We need a lid for the service opening at the elbow end of a robot's upper arm. Behind it are the joint's screws and a pair of cable plugs, which a technician reaches perhaps once in a few years.

Take the opening's axis and the arm's machined face as datum. The opening is 55 mm across with a 0.5 mm chamfer, and the face is flat out to 78 mm. It has two M3 threads, 7.5 mm deep, opposite each other on a 64 mm circle.

The lid carries no load except knocks and a wiping hand. Clinic staff clean it daily with disinfectant, and it is in plain view, so nothing on it should catch a cloth. Quantity: 150 a year.

This lid has to centre itself, look clean and survive knocks. At 150 a year I print it in PA12 and paint it, which needs no tool.

It is a 73 mm disc, 4 mm high, so a narrow ring of the arm's face stays visible round it. A ring of 54.4 mm reaches 3 mm into the 55 mm opening and centres the lid with 0.3 mm of play a side. Inside that ring the disc is hollowed to 2.5 mm.

Two M3x8 button screws hold it. Their heads sit on 1.6 mm of material, which leaves 6.4 mm of screw in the 7.5 mm threads and keeps the heads 0.75 mm below the surface. A closed pocket round each head would leave only 1 mm of wall at the rim. I run the pockets out through the edge instead, as 7 mm slots, which also drain. The upper edge is rounded by 2.5 mm for the cloth. Left square, the slots' own edges would snag a cloth, most of all at the four corners where they break through the rim, so I round them by 0.5 mm. The slots' floor ends 0.8 mm short of the rim, which lets the rounded corners run right down to the arm's face, and its outer edge is rounded by 0.5 mm as well.

The model, in CadQuery:

```python
"""Elbow cover."""

import math
import cadquery as cq

CLEAR = {2: 2.4, 2.5: 2.9, 3: 3.4, 4: 4.5, 5: 5.5, 6: 6.6, 8: 9, 12: 13.5}
LEAD_IN = 0.5
ELBOW_HUB = dict(opening=55, cover=73, screws=64)
COVER_H = 4


def cover_points(h):
    return [(0, h["screws"] / 2), (0, -h["screws"] / 2)]


COVER_SEAT = 1.6  # left under the heads of a flat cover's screws
SLOT_EDGE, SLOT_SHORT = 0.5, 0.8  # rounding of the slots' edges, and how far their floor ends inside the rim
h = ELBOW_HUB

r, spigot = h["cover"] / 2, h["opening"] / 2 - 0.3
part = (
    cq.Workplane("XZ")
    .moveTo(0, COVER_H)
    .lineTo(r - 2.5, COVER_H)
    .tangentArcPoint((r, COVER_H - 2.5), relative=False)
    .lineTo(r, 0)
    .lineTo(spigot, 0)
    .lineTo(spigot, -2.5)
    .lineTo(spigot - LEAD_IN, -3)
    .lineTo(spigot - 2, -3)
    .lineTo(spigot - 2, 1.5)
    .lineTo(0, 1.5)
    .close()
    .revolve(360, (0, 0), (0, 1))
)

slots = (
    cq.Workplane("XY")
    .pushPoints([(x, y + math.copysign(3.5, y)) for x, y in cover_points(h)])
    .box(7, 14, COVER_H, centered=(True, True, False))
    .edges("|Z")
    .fillet(3.4)
)
part = part.cut(slots)
# runs on over the rim and down to the arm's face
part = part.faces(">Z").edges().filter(lambda e: abs(e.Center().x) < 4).fillet(SLOT_EDGE)

# the slots' floor
floor_r = r - SLOT_SHORT
floor = (
    cq.Workplane("XZ")
    .moveTo(h["opening"] / 2, 0)
    .lineTo(floor_r, 0)
    .lineTo(floor_r, COVER_SEAT - SLOT_EDGE)
    .tangentArcPoint((floor_r - SLOT_EDGE, COVER_SEAT), relative=False)
    .lineTo(h["opening"] / 2, COVER_SEAT)
    .close()
    .revolve(360, (0, 0), (0, 1))
)
holes = cq.Workplane("XY").pushPoints(cover_points(h)).circle(CLEAR[3] / 2).extrude(COVER_H)

result = part.union(floor).cut(holes)
```
